We need the piece that holds a water-fed output connector in line with a 1.5 kW motor and covers the coupling between them. The coupling tolerates 0.2 mm of offset.

Datum is the motor's flange face. The flange is 140 across with a 95 mm spigot 3 high and four M8 threads 18 deep on a 115 circle. The connector's face is 106 in front. It is 78 across with a 57.96 mm spigot that stands 6 toward the motor, and four M5 threads 16 deep on a 68 circle, in line with the M8 ones. The coupling, 55 in diameter, turns between 20 and 98. A 4 mm bracket occupies 10 to 14, with a 93 mm opening and four holes for the same M8 bolts; it carries the whole unit.

Torque peaks at 15.3 N·m, and 28 in a jam. 300 sets a year.

Alignment comes from two registers, so this is a lathe part, turned from 6061. The 58 mm pilot takes the connector's spigot with 0.04 clearance. The 95.03 recess takes the motor's with 0.03. It is 3.5 deep, so the flange face seats before the spigot bottoms. Those fits leave room for runout within the coupling's 0.2.

A 10 mm flange, 140 across, is clamped between bracket and motor by the four M8 bolts. The barrel is 92 outside, to pass the bracket's 93 mm opening.

Inside it is 80. The connector's M5 screws go in from the motor side through an 8 mm web, and their 8.5 mm heads on the 68 circle need that bore: 1.75 remains to the wall and about 2 to the coupling. The barrel wall is 6 and has no openings, so it guards the coupling all round.

The part in FreeCAD (millimetres):

```python
"""Bell housing."""

import math

import FreeCAD as App
import Part
from FreeCAD import Vector

CLEAR = {4: 4.5, 5: 5.5, 6: 6.6, 8: 9}
MOTOR_SHAFT_L = 50
MOTOR_FLANGE_D = 140
MOTOR_PCD = 115
JAW_HUB_L = 30
JAW_GAP = 18
JAW_S = 132
SPINDLE_END = JAW_S + JAW_HUB_L
MOTOR_S = SPINDLE_END + JAW_GAP + MOTOR_SHAFT_L
BELL_S, BELL_D, BELL_BORE, BELL_WEB, BELL_FLANGE_T = 124, 92, 80, 8, 10
BELL_PILOT = 58
BELL_RECESS = 95.03
BELL_RECESS_L = 3.5
BELL_SCREW_R = 34
FLANGE_SCREWS = 4
FLANGE_PHASE = 45


def chamfered(profile):
    """The points of a turned profile; a corner (diameter, z, c) is broken by c."""
    points = []
    for k, (d, z, *c) in enumerate(profile):
        here = Vector(d / 2, 0, z)
        if not c:
            points.append(here)
            continue
        for other in (profile[k - 1], profile[(k + 1) % len(profile)]):
            along = Vector(other[0] / 2, 0, other[1]) - here
            points.append(here + along * (c[0] / along.Length))
    return points


def half_section(outside, inside):
    """The face of a turned piece from its outer and inner profiles, both listed with z rising."""
    points = chamfered([*outside, *inside[::-1]])
    return Part.Face(Part.makePolygon(points + points[:1]))


BELL_OUTSIDE = [(BELL_D, BELL_S, 1), (BELL_D, MOTOR_S - BELL_FLANGE_T), (MOTOR_FLANGE_D, MOTOR_S - BELL_FLANGE_T, 0.5), (MOTOR_FLANGE_D, MOTOR_S, 0.5)]
BELL_INSIDE = [(BELL_PILOT, BELL_S, 0.5), (BELL_PILOT, BELL_S + BELL_WEB), (BELL_BORE, BELL_S + BELL_WEB), (BELL_BORE, MOTOR_S - BELL_RECESS_L), (BELL_RECESS, MOTOR_S - BELL_RECESS_L),
               (BELL_RECESS, MOTOR_S, 0.5)]


def make_bell_housing():
    """Centres the connector on the motor's spigot, and guards the jaw coupling.
    z rises toward the motor: its flange face, the datum, lies at z = 230 (MOTOR_S), and the connector's face at z = 124 (BELL_S)."""
    bell = half_section(BELL_OUTSIDE, BELL_INSIDE).revolve(Vector(0, 0, 0), Vector(0, 0, 1), 360)
    holes = []
    for radius, d, s, depth in ((BELL_SCREW_R, 5, BELL_S, BELL_WEB), (MOTOR_PCD / 2, 8, MOTOR_S, BELL_FLANGE_T)):
        for k in range(FLANGE_SCREWS):
            angle = math.radians(FLANGE_PHASE + k * 360 / FLANGE_SCREWS)
            base = Vector(radius * math.cos(angle), radius * math.sin(angle), s - depth)
            holes.append(Part.makeCylinder(CLEAR[d] / 2, 2 * depth, base))
    return bell.cut(holes)


result = make_bell_housing()
Part.show(result)
```
